Between a forearm's gear and the next link, this piece passes on the torque and lets strain gauges measure it (12 N m rated, 40 N m when the brake slips), while 30 N m of tilt must go into the output bearing; 200 a year, indoors. From the bearing's mid-plane, its inner race (30 mm bore, 48 mm outside) ends at +8 mm with M3 threads on a 40 mm circle, its outer ring with a scale cap is 71 mm across up to +7.4 mm, and the gear cup's face lies at -6 mm with a 16 mm bore, eight M3 threads on a 22 mm circle and, for four 3 mm dowels on a 23 mm circle, one radial slot 3.02 mm wide and three 3.15 mm holes. The link slides over from the far side with a 100 mm bore up to +0.5 mm, four radial M4 screws at +14.5 mm and two 6 mm round keyways on a 98 mm circle; a 14.04 mm cable tube, a 9 x 4.6 mm read head over the scale and a small board also mount here.

Torque and tilt need separate paths. The rim, 99.98 mm outside, joins a web that pilots on the inner race and is screwed to it, so tilt goes straight into the bearing. The hub, 29.6 mm across, reaches through the bearing to the gear cup and hangs on four spokes.

Each spoke is 5 mm wide and 3.5 mm thick, free from 14 to 22 mm radius. A 0.5 mm relief lifts it off the race. At 40 N m a spoke carries 40 / (4 × 0.018) = 556 N, and bending over 8 mm gives 2,220 N mm / 14.6 mm³ = 152 MPa. 7075-T6 takes that with a wide margin. At 12 N m the mid-line shear is about 14 MPa, or 530 microstrain, a clear signal for shear gauges.

I turn the body, then mill the slots and the read head's window. Eight screws and four dowels join the hub to the cup, so that a slipping brake doesn't rely on friction alone.

The part in build123d (millimetres):

```python
"""Roll torque sensor."""

from collections import namedtuple
from math import cos, radians, sin
from types import SimpleNamespace
from build123d import *

GAP = 0.5
LEAD = 0.5
PRESS = 0.02
LARGE = SimpleNamespace(
    name="Large", core="Large", frame="Large", longer=0, shell=110, rim=100, throat=96, seat=21, screw_z=14.5, radial=(4, 12), rim_bore=84,
    screws=(45, 135, 195, 345), keys=(240, 300), key=(6, 10),  # the screws stand clear of the necks of both links
    roller=(40, 95, 15), race=68, bolts=[22.5 + 45 * k for k in range(8)], ring_pcd=83, ring_screw=(4, 40), race_pcd=56, race_screw=(4, 16),
    hub_pcd=28, hub_screw=(5, 30), dowel_pcd=31, dowel=(4, 16), hub_d=38, hub_top=16, spoke=8, spoke_end=30,
    body=90, spigot=70, cup=63.5, cup_boss=(54, 7), spline=(-29, -21), wave=9,
    ball=(20, 32, 7), ball_name="6804", preload=100, wall=(-36, -32), stator=76, stack=(-56, -43), stator_bore=46, winding=5.5, back=-67,
    bolt_r=24.5, disc=(34, 0.7, 0.9), disc_free=1.4, disc_force=340,  # disc spring: outside, thickness, fitted height; the star slips at 1.5 N m
    torque=87, peak=110, speed=150, gear="size 25", gear_grams=(130, 110, 100), motor="76 x 13, 48 V, 1.25 N m", motor_grams=(290, 100),
    roller_grams=(265, 355), scale_grams=22, windows=(12, 54, (0, 75, 110, 320)))  # they lighten the bearing plate: size, circle, angles
SMALL = SimpleNamespace(
    name="Small", core="Small", frame="Small", longer=0, shell=88, rim=78, throat=74, seat=17, screw_z=11.5, radial=(3, 10), rim_bore=64,
    screws=(55, 125, 235, 305), keys=(270, 340), key=(6, 8),
    roller=(30, 70, 12), race=48, bolts=range(0, 360, 60), ring_pcd=57, ring_screw=(3, 30), race_pcd=40, race_screw=(3, 10),
    hub_pcd=22, hub_screw=(3, 25), dowel_pcd=23, dowel=(3, 12), hub_d=28, hub_top=12, spoke=5, spoke_end=22,
    body=64, spigot=48, cup=43, cup_boss=(36, 5.5), spline=(-23, -17), wave=7,
    ball=(17, 26, 5), ball_name="6803", preload=40, wall=(-29, -26), stator=50, stack=(-43, -35), stator_bore=31, winding=4.5, back=-53,
    bolt_r=22, disc=(30, 0.5, 0.65), disc_free=1, disc_force=110,  # the star slips at 0.4 N m
    torque=12, peak=30, speed=180, gear="size 17", gear_grams=(50, 35, 35), motor="50 x 8, 48 V, 0.27 N m", motor_grams=(85, 25),
    roller_grams=(100, 165), scale_grams=13, windows=(8, 38, range(-80, 121, 40)))
ROLL = SimpleNamespace(**{**vars(SMALL), "name": "Roll",
                          **{k: vars(LARGE)[k] for k in ("shell", "rim", "throat", "seat", "screw_z", "radial", "rim_bore", "screws", "keys", "key")}})
PILOT = 3
KEY_SINK = 1
HUB_BOLTS, RACE_BOLTS = [22.5 + 45 * k for k in range(8)], [90 * k + side * 15 for k in range(4) for side in (1, -1)]
HUB_DOWELS, DOWEL_PROUD, DOWEL_LEAD = range(0, 360, 90), 5, 0.3
RACE_STEP = 2
RACE_LIP = 1.5
GREASE_GAP = 0.2
SPOKE_SLOT = 3
SPOKE_RELIEF = 0.5
SCALE_WALL = 0.5
READER_W = 4.6
READER_L = 9
READER_SCREWS = 14
TUBE_SEAT = 14
SNOUT_D = 16
SENSOR_SCREW_R = 25
POCKET_R = 3.2
TRIPOD = 6.35
PITCH = {2: 0.4, 2.5: 0.45, 3: 0.5, 4: 0.7, 5: 0.8, 6: 1, TRIPOD: 1.27, 8: 1.25, 12: 1, 20: 1.5}
CLEAR = {2: 2.4, 2.5: 2.9, 3: 3.4, 4: 4.5, 5: 5.5, 6: 6.6, 8: 9}
Holes = namedtuple("Holes", "places d depth kind sink counter fine", defaults=("drill", 0, None, None))
FLIP = Rot(180, 0, 0)


def polar(r, angle):
    return r * cos(radians(angle)), r * sin(radians(angle))


def circle_of(pcd, z, angles, down=False):
    """Places on a bolt circle."""
    return [Pos(*polar(pcd / 2, a), z) * Rot(180 * down, 0, 0) for a in angles]


def radial(d, z, angles=(45, 135, 225, 315)):
    """Places round a barrel, looking outward."""
    return [Rot(0, 0, a) * Pos(d / 2, 0, z) * Rot(0, 90, 0) for a in angles]


def half_section(points):
    """The sketch of a round piece, from (diameter, z) points."""
    with BuildSketch(Plane.XZ) as sketch:
        with BuildLine():
            Polyline([(d / 2, z) for d, z in points], close=True)
        make_face()
    return sketch.sketch


def steps(start, *lands, inside=False, lead=LEAD):
    """The (diameter, z) line of a stepped shaft or bore from (diameter, up to z) lands, with a lead-in on each open edge."""
    line, way = [], -1 if inside else 1
    for k, (d, end) in enumerate(lands):
        rises = [way * (d - lands[i][0]) / 2 if 0 <= i < len(lands) else 2 * lead for i in (k - 1, k + 1)]
        low, high = (min(lead, max(rise, 0) * 0.6) for rise in rises)
        line += [(d - 2 * way * low, start), (d, start + low)] if low else [(d, start)]
        line += [(d, end - high), (d - 2 * way * high, end)] if high else [(d, end)]
        start = end
    return line


def turned(outside, inside=None):
    """The half section between an outside and an inside line."""
    return half_section(outside + (inside or [(0, outside[0][1]), (0, outside[-1][1])])[::-1])


def drill(*patterns):
    """Cuts hole patterns in the piece being built. Under a thread the tap drill runs on by three pitches."""
    for h in patterns:
        line = [(h.d, 0)]
        if h.sink:
            line = [(h.sink + 2, h.sink / 2), (h.sink + 2, 1), (h.d, (h.d - h.sink) / 2)]
        if h.counter:
            line = [(h.counter[0], 0), (h.counter[0], -h.counter[1]), (h.d, -h.counter[1])]
        line.append((h.d, -h.depth))
        if h.kind == "tap":
            pitch = h.fine or PITCH[h.d]
            line += [(h.d - pitch, -h.depth), (h.d - pitch, -h.depth - 3 * pitch)]
        cutter = revolve(turned(line), Axis.Z, mode=Mode.PRIVATE)
        with Locations(*h.places):
            add(cutter, mode=Mode.SUBTRACT, clean=False)


def keys(s, z):
    """Two round keys carry the torque from a drive to its link, and let it go in one way only."""
    return circle_of(s.rim - 2 * KEY_SINK, z, s.keys)


def key_seats(s, at=Location()):
    return Holes([at * p * FLIP for p in keys(s, -s.seat)], s.key[0] - PRESS, s.key[1], "keyway")


def race_face(s):
    return s.roller[2] / 2 + RACE_STEP


def sensor_profile(s):
    """The narrow gap between the hub and the bearing's bore keeps the gear's grease in."""
    bore, _, width = s.roller
    start = -width / 2 - PILOT
    return (steps(start, (SNOUT_D - PRESS, -width / 2), (bore - 2 * GREASE_GAP, GAP), (s.rim - PRESS, s.seat), lead=0.3),
            steps(start, (TUBE_SEAT, s.hub_top), (s.rim_bore, s.seat), inside=True, lead=0.3))


def reader_at(s):
    return Pos(0, -s.race / 2 - 4.5, s.hub_top)


def reader_screws(z):
    return [Pos(side * READER_SCREWS / 2, 0, z) for side in (1, -1)]


def sensor_board_screws(z):
    return circle_of(2 * SENSOR_SCREW_R, z, (0, 180))


def sensor_face_holes(s):
    web = s.hub_top - race_face(s)
    return [Holes(circle_of(s.hub_pcd, s.hub_top, HUB_BOLTS), CLEAR[s.hub_screw[0]], s.hub_top + s.roller[2] / 2),
            Holes(circle_of(s.race_pcd, s.hub_top, RACE_BOLTS), CLEAR[s.race_screw[0]], web),
            Holes([*sensor_board_screws(s.hub_top), *[reader_at(s) * p for p in reader_screws(0)]], 2, web + RACE_STEP, "tap")]


def hub_dowels(s, z=0):
    """The hub screws (12.9; M5 at 9 N m, M3 at 2 N m) grip the flexspline up to the drive's peak. The dowels bear the rest when the brake star slips."""
    return circle_of(s.dowel_pcd, z - s.roller[2] / 2, HUB_DOWELS)


def dowel_seats(s):
    d, length = s.dowel
    return Holes([p * FLIP for p in hub_dowels(s)], d - PRESS, length - DOWEL_PROUD + 1, "seat", sink=d + 2 * DOWEL_LEAD)


def sensor_rim_holes(s):
    return Holes([FLIP * p for p in radial(s.rim, -s.screw_z, s.screws)], s.radial[0], (s.rim - s.rim_bore) / 2 + 1.5, "tap")


def sensor_slots(s):
    """The four slots that free the hub and its spokes, the relief that lifts the spokes off the race, and the read head's window."""
    with BuildSketch() as slots:
        Circle(s.hub_d / 2 + SPOKE_SLOT)
        for angle in (45, -45):
            Rectangle(2 * s.spoke_end, s.spoke + 2 * SPOKE_SLOT, rotation=angle)
        Circle(s.hub_d / 2, mode=Mode.SUBTRACT)
        for angle in (45, -45):
            Rectangle(s.rim, s.spoke, rotation=angle, mode=Mode.SUBTRACT)
        fillet(slots.vertices(), SPOKE_SLOT / 2 - 0.1)
    with BuildSketch() as relief:
        for angle in (45, -45):
            RectangleRounded(2 * s.spoke_end + 2, s.spoke + 2 * SPOKE_SLOT - 1, POCKET_R, rotation=angle)
        Circle(s.roller[0] / 2 - GREASE_GAP, mode=Mode.SUBTRACT)
    with BuildSketch() as window:
        with Locations((0, reader_at(s).position.Y)):
            SlotOverall(READER_L + 0.1, READER_W + 0.1)
    return slots.sketch, relief.sketch, window.sketch


s = ROLL

bore, outer, _ = s.roller
face, hub, skirt, lip = race_face(s), bore - 2 * GREASE_GAP, outer + 4 * SCALE_WALL, s.race + 2 * RACE_LIP
slots, relief, window = sensor_slots(s)
with BuildPart() as wheel:
    revolve(turned(*sensor_profile(s)), Axis.Z)
    recess = [(hub, 0), (hub, face), (s.race + PRESS, face), (s.race + PRESS, face - RACE_LIP), (lip, face - RACE_LIP), (lip, face), (skirt, face), (skirt, 0)]
    revolve(half_section(recess), Axis.Z, mode=Mode.SUBTRACT)
    for sketch, height in ((slots, s.seat), (window, s.seat), (relief, SPOKE_RELIEF)):
        extrude(Pos(0, 0, face) * sketch, height, mode=Mode.SUBTRACT)
    drill(*sensor_face_holes(s), key_seats(s, FLIP), dowel_seats(s), sensor_rim_holes(s))

result = wheel.part
```
